In a small air cylinder this rod carries the piston's force to the customer's load. The datum is the face on the rod against which the magnet retainer seats; the cylinder's front lies ahead of it.
- Ahead, with the rod drawn in: a 6 H7 guide from 21.9 to 28.5 mm, a U-cup seal from 28.5 to 31, and the end of the nose at 32.5. The rod then travels 20.5 mm outward.
- The seal's lips are 5.7 mm across when free. The rod enters them from behind.
- Load: M5 x 0.8 male thread, with two 3.2 mm nuts and 6 mm for the load, clear of the nose. It bears 550 N at the stops and 1.5 N m.
- Behind: the retainer, 6.5 mm long with a 4.5 H7 bore; an O-ring 4.5 x 1; then the piston, with a short 4.5 H7 pilot and an M4 thread from 10 to 16 mm.
- Greased inside, coolant mist outside. We need 5,000 a year.

Mist and a sliding seal call for a stainless rod with a fine surface. I turn both ends from cold-drawn 303 and grind the sliding length centreless to 5.970 to 5.982 mm, which gives 0.018 to 0.042 mm of play in the guide.

The M5 thread is 12.5 mm long, enough for both nuts and the load. It slips through the free seal lips, and a 35 degree taper behind it opens them gently. The neck between the two is 4 mm. At 1.5 N m it sees 16 × 1,500/(π × 4³) = 119 MPa in shear, equal to 207 MPa in tension, against 400 MPa yield.

The rear stub has a 4.48 mm pilot that centres the retainer and the piston and backs the O-ring. A 3 mm relief and the M4 thread follow. At 550 N the relief carries at most 78 MPa on top of the preload.

The part in CadQuery (millimetres):

```python
"""Piston rod. z = 0 is its tip and z points to the rear; the face that the retainer seats on, the brief's datum, is at z = 46.5."""

import math
import cadquery as cq

STROKE = 20  # type 15 x 20 D, held to +1.0 / 0
TRAVEL = STROKE + 0.5  # from stop to stop, in the middle of that band
ROD_D = 6
BORE_AT = 3.5  # the bore's front wall, behind the body's shoulder, where the nose begins
COLLAR_L = 1.5
PILOT_D = 4.5
RETAINER_AT = BORE_AT + TRAVEL - COLLAR_L
ROD_OUT = 24  # the rod's tip to the body's shoulder, drawn in
ROD_PLAY = 0.03  # at the low limit of the rod, which stays within the 6 h9 that its seal is made for
TIP_D = 5
TIP_L = 12.5
TIP_RELIEF_D, TIP_RELIEF_L = 4, 0.4
TAPER_ANGLE = 35  # opens the rod seal at assembly
PILOT_PLAY = 0.02
STUB_D = 4
STUB_PLAIN_L, STUB_L = 9.5, 15.7
STUB_RELIEF_D, STUB_RELIEF_L = 3, 0.8
ROD_SHOULDER = ROD_OUT + RETAINER_AT
ROD_L = ROD_SHOULDER + STUB_L


def run(rise, angle):
    """Length of a cone that rises so far at this angle to its axis."""
    return rise / math.tan(math.radians(angle))


r, pilot_r = (ROD_D - ROD_PLAY) / 2, (PILOT_D - PILOT_PLAY) / 2
tip_flank, stub_flank = (TIP_D - TIP_RELIEF_D) / 2, (STUB_D - STUB_RELIEF_D) / 2
taper_at = TIP_L + TIP_RELIEF_L
relief_at = ROD_SHOULDER + STUB_PLAIN_L
rod = (
    cq.Workplane("XZ")
    .polyline([
        (0, 0), (TIP_RELIEF_D / 2, 0), (TIP_D / 2, tip_flank),  # load thread
        (TIP_D / 2, TIP_L - tip_flank), (TIP_RELIEF_D / 2, TIP_L), (TIP_RELIEF_D / 2, taper_at),
        (r, taper_at + run(r - TIP_RELIEF_D / 2, TAPER_ANGLE)), (r, ROD_SHOULDER),  # sliding length
        (pilot_r, ROD_SHOULDER), (pilot_r, relief_at - (PILOT_D - STUB_RELIEF_D) / 2), (STUB_RELIEF_D / 2, relief_at),
        (STUB_RELIEF_D / 2, relief_at + STUB_RELIEF_L), (STUB_D / 2, relief_at + STUB_RELIEF_L + stub_flank),
        (STUB_D / 2, ROD_L - stub_flank), (STUB_RELIEF_D / 2, ROD_L), (0, ROD_L),  # piston thread
    ])
    .close()
    .revolve(360, (0, 0, 0), (0, 1, 0))
)

result = rod
```
